Each driven wheel of a 65 kg indoor robot hangs on a trailing arm. Both arms swing on one 16 mm h9 shaft that runs across the robot. We need the piece that holds this shaft on the floor plate, one on each side, 1,200 a year.

Datum: the shaft's axis, at the inner face of the arm's bush flange.
- The plate's top is 15 mm below the axis.
- Two M6 screws come up through the plate, 25 mm inboard, one 18 mm ahead and one 30 mm behind. They also hold a castor, and reach 10 mm above the plate.
- The flange, 24 mm across, runs against your outer face.

The tyre's middle is 54 mm outboard. It brings up to 160 N fore and aft and 300 N upward. The shaft must neither turn nor slide, and its position is set at assembly. Expect floor dust.

Even pried about the block's inner edge, 300 N of lift at the tyre is only 300 × 89 / 10 = 2.7 kN on two M6 screws, so position decides this part. I saw it from aluminium flat bar, then drill, ream and tap it in one jig, so that the bore stays true to the base.

The screws are 48 mm apart; 8 mm beyond each gives a length of 64 mm. They lie 25 mm from the outer face, and 10 mm more gives a width of 35 mm, which also guides the shaft over more than twice its diameter. With the axis 15 mm up, a height of 30 mm puts the bore in the middle and leaves 7 mm above and below it. The M6 holes are tapped from both faces, so one part turned over serves the other side.

An M6 set screw enters from the front end, 8.75 mm from the outer face, and clamps the shaft once the end play is set. Both mouths of the bore are chamfered 0.5 mm for the shaft.

The model, in build123d:

```python
"""Pivot block, as it stands on the left side: x looks outboard, -y ahead and z up.

The origin is the middle of the block; the brief's datum, on the shaft's axis at the outer face, lies at (17.5, -6, 0).
"""

from build123d import *

CASTORS_AT = [(0, -171, 90), (150, -114, -90), (-150, -114, -90), (150, 121, -90), (-150, 121, -90)]
CASTOR_PITCH = 48
LEAD_IN = 0.5
CARRIER_X = 164
CARRIER_T = 24
PIVOT_Y = -120
PIVOT_D = 16
PIVOT_BLOCK = (35, 64, 30)
BUSH_FLANGE = (24, 1)
SIDES = (1, -1)
UNDER = (Align.CENTER, Align.CENTER, Align.MAX)


def above(points, z):
    return [Pos(x, y, z) for x, y in points]


def below(points, z):
    return [Location((x, y, z), (180, 0, 0)) for x, y in points]


PIVOT_BLOCK_X = CARRIER_X - CARRIER_T / 2 - BUSH_FLANGE[1] - PIVOT_BLOCK[0] / 2


def drill(places, d, depth=8):
    with Locations(*places):
        Hole(d / 2, depth)


def lead_in(places, d):
    with Locations(*places):
        Cone(d / 2, d / 2 + LEAD_IN, LEAD_IN, align=UNDER, mode=Mode.SUBTRACT)


PIVOT_BORE = [Location((side * PIVOT_BLOCK[0] / 2, PIVOT_Y - CASTORS_AT[1][1]), (0, 90 * side, 0)) for side in SIDES]
PIVOT_TAP, PIVOT_FIX = 13, [(CASTORS_AT[1][0] - CASTOR_PITCH / 2 - PIVOT_BLOCK_X, side * CASTOR_PITCH / 2) for side in SIDES]
PIVOT_TAPS = above(PIVOT_FIX, PIVOT_BLOCK[2] / 2) + below(PIVOT_FIX, -PIVOT_BLOCK[2] / 2)
PIVOT_SET, PIVOT_SET_TAP = Location((PIVOT_BLOCK[0] / 4, -PIVOT_BLOCK[1] / 2), (90, 0, 0)), PIVOT_BLOCK[1] / 2 + PIVOT_Y - CASTORS_AT[1][1]

with BuildPart() as piece:
    Box(*PIVOT_BLOCK)
    drill(PIVOT_BORE[:1], PIVOT_D, PIVOT_BLOCK[0])
    lead_in(PIVOT_BORE, PIVOT_D)
    drill(PIVOT_TAPS, 6, PIVOT_TAP + 2)
    drill([PIVOT_SET], 6, PIVOT_SET_TAP)

result = piece.part
```
